Behind a row of five moulded outlet bodies lie three copper rails at 230 V and earth, which must be held in place and screened from a steel tray whose lips are at y = ±19.5 mm. Take the outlets' post ends as the datum plane, x along the row. The posts accept 2.9 mm screws at (-156.5, ±6.5), (-89, ±6.5), (-21.5, ±6.5) and, at y = -3, at x = 21.2, 52.8, 75.7 and 107.3. The backs of line and neutral, 6 mm wide at y = ∓13, stand 3.4 mm above the plane, and earth's back 7.2 mm; earth runs at y = 0, then at y = -9 past x = 10. Contacts on the rails are pushed back with about 20 N each. In the three twin outlets, centred at x = -156.5, -89 and -21.5, their middles lie 13.8 mm left and 9.8 mm right of centre at y = 7 for neutral and y = -7 for line, and 9.8 mm left and 13.8 mm right at y = 0 for earth. In the two single outlets, centred at x = 37 and 91.5, they lie 6.5 mm right at y = 4 for neutral, on centre at y = -4 for earth, and 6.5 mm left at y = 4 for line. Their feet reach 8.5 mm from the middle in the twins and 9.5 mm in the singles, toward +x, but toward -x for earth in the twins and line in the singles. Line's branches, 6 mm wide, cross behind earth at x = 30.5 and 85. The outlets' outer walls end at least 9 mm above the plane. Leads of 4 mm leave rearward at (114, 13), (114, -2) and (121, -13). The unit warms in use. 20,000 are needed a year.

The piece insulates, clamps and ties the outlets together, so one moulding 309 × 36 mm spans them all. It is flame-retardant polycarbonate without glass fibre, since fibre would warp so long a part. The plate is 2 mm thick, and its ribs are 1.5 mm with rounded roots.

Ribs rise to the backs of the rails, and a pad stands under each contact to take the pin's push. A skirt 8.5 mm high surrounds the rails and puts a wall between the live edges at y = ±16 and the steel. It is open at the end where the leads come out, and three forks 4.2 mm wide steady them there.

The outermost screws are 264 mm apart. Over 40 K, polycarbonate outgrows steel there by about 0.56 mm. The holes are therefore oblong, 4.3 × 3.3 mm, which gives each 2.9 mm screw 0.7 mm either way for growth and moulding scatter.

The model, in FreeCAD:

```python
"""Bus cover."""

import math

import FreeCAD as App
import Part
from FreeCAD import Vector

WALL, DRAFT, INSIDE_CORNER = 1.5, 0.5, 0.5
FLANGE_T = 2
C13 = dict(  # IEC 60320 C13, 10 A, in pairs
    at=(-156.5, -89, -21.5), sockets=(-11.8, 11.8),
    pins={"N": (-2, 7, 0), "E": (2, 0, 180), "L": (-2, -7, 0)},
    leaf=7, posts=[(0, -6.5), (0, 6.5)])
C19 = dict(  # IEC 60320 C19, 16 A
    at=(37, 91.5), sockets=(0,), depth=20,
    pins={"N": (6.5, 4, 0), "E": (0, -4, 0), "L": (-6.5, 4, 180)},
    leaf=9, posts=[(-15.8, -3), (15.8, -3)], bearer=32)
LEAF_T = 1
FOOT = 5
RAIL_T = 0.8
CLEARANCE = 3
EARTH_LEVEL = FLANGE_T - C19["depth"] - WALL - LEAF_T
LIVE_LEVEL = EARTH_LEVEL - RAIL_T - CLEARANCE
EYE_X = 114
LINE_EYE_X = 121
RAILS = {"N": dict(z=LIVE_LEVEL, y=13, eye_x=EYE_X, eye_y=13),
         "E": dict(z=EARTH_LEVEL, y=-9, eye_x=EYE_X, eye_y=-2),
         "L": dict(z=LIVE_LEVEL, y=-13, eye_x=LINE_EYE_X, eye_y=-13)}
BUS_ENDS, BUS_WIDTH, BUS_T, BUS_LEVEL, BUS_CORNER, SKIRT = (-182, LINE_EYE_X + 6), 36, 2, -28.5, 2.5, 8.5
BUS_RIB = 1.5  # the cover is unfilled polycarbonate, which stays straight over this length; its ribs have round roots
BUS_HOLE, BUS_SLOT, PAD_LEAD, FORK = 3.3, 4.3, 1, 4.2  # oblong screw holes; a pad starts before its contact's middle; a fork steadies each lead


def contact_places(kind, pole):
    x, y, turn = kind["pins"][pole]
    return [App.Placement(Vector(at + socket + x, y, 0), App.Rotation(Vector(0, 0, 1), turn))
            for at in kind["at"] for socket in kind["sockets"]]


def drafted_rib(x1, x2, y, width, height, square_start=False):
    """A rib along X that stands on z=0 and narrows upward."""
    inset = height * math.tan(math.radians(DRAFT))
    top_x1 = x1 if square_start else x1 + inset
    rib = Part.makeWedge(x1, 0, -width / 2, -width / 2 + inset, top_x1,
                         x2, height, width / 2, width / 2 - inset, x2 - inset)
    rib.rotate(Vector(0, 0, 0), Vector(1, 0, 0), 90)
    rib.translate(Vector(0, y, 0))
    return rib


def slot(x, y, length, width):
    """An oblong cutter along X, through the plate."""
    r = width / 2
    x1, x2 = x - length / 2 + r, x + length / 2 - r
    outline = Part.Wire([
        Part.LineSegment(Vector(x1, y - r, 0), Vector(x2, y - r, 0)).toShape(),
        Part.Arc(Vector(x2, y - r, 0), Vector(x2 + r, y, 0), Vector(x2, y + r, 0)).toShape(),
        Part.LineSegment(Vector(x2, y + r, 0), Vector(x1, y + r, 0)).toShape(),
        Part.Arc(Vector(x1, y + r, 0), Vector(x1 - r, y, 0), Vector(x1, y - r, 0)).toShape(),
    ])
    return Part.Face(outline).extrude(Vector(0, 0, -BUS_T))


POSTS = [(at + x, y) for kind in (C13, C19) for at in kind["at"] for x, y in kind["posts"]]

start, end = BUS_ENDS
ribs_end = C19["at"][-1] + C19["bearer"] / 2
cover = Part.makeBox(end - start, BUS_WIDTH, BUS_T, Vector(start, -BUS_WIDTH / 2, -BUS_T))
cover = cover.makeFillet(BUS_CORNER, [edge for edge in cover.Edges if edge.BoundBox.ZLength > BUS_T / 2])

# the skirt is open toward the leads
side, open_end = BUS_WIDTH / 2, end - BUS_CORNER
corner_x, corner_y = start + BUS_CORNER, side - BUS_CORNER
inset = SKIRT * math.tan(math.radians(DRAFT))
section = Part.Face(Part.makePolygon([
    Vector(start, corner_y, 0),
    Vector(start + inset, corner_y, SKIRT),
    Vector(start + WALL - inset, corner_y, SKIRT),
    Vector(start + WALL, corner_y, 0),
    Vector(start, corner_y, 0),
]))
end_wall = section.extrude(Vector(0, -2 * corner_y, 0))
corner = section.revolve(Vector(corner_x, corner_y, 0), Vector(0, 0, -1), 90)
parts = [end_wall, corner, corner.mirror(Vector(0, 0, 0), Vector(0, 1, 0))]
for y in (side - WALL / 2, WALL / 2 - side):
    parts.append(drafted_rib(corner_x, open_end, y, WALL, SKIRT, square_start=True))

for pole, bus in RAILS.items():  # a rib under the bar, and a pad under each contact
    height = bus["z"] - RAIL_T - BUS_LEVEL
    first = C19["at"][-1] if pole == "E" else start + 2 * BUS_CORNER
    length = ribs_end + bus["eye_x"] - EYE_X - first
    parts.append(drafted_rib(first, first + length, bus["y"], BUS_RIB, height))
    for kind in (C13, C19):
        pad_length = PAD_LEAD + kind["leaf"] / 2 + FOOT
        for place in contact_places(kind, pole):
            pad = drafted_rib(-PAD_LEAD, pad_length - PAD_LEAD, 0, BUS_RIB, height)
            pad.Placement = place * pad.Placement
            parts.append(pad)
cover = cover.multiFuse(parts).removeSplitter()

plate = next(face for face in cover.Faces if abs(face.CenterOfMass.z) < 1e-5)
outer = plate.OuterWire
roots = [edge for wire in plate.Wires if not wire.isSame(outer) for edge in wire.Edges]
cover = cover.makeFillet(INSIDE_CORNER, roots)

cutters = [slot(x, y, BUS_SLOT, BUS_HOLE) for x, y in POSTS]
for bus in RAILS.values():
    cutters.append(slot(end, bus["eye_y"], 2 * (end - bus["eye_x"]) + FORK, FORK))
cover = cover.cut(cutters)

result = cover
Part.show(result)
```
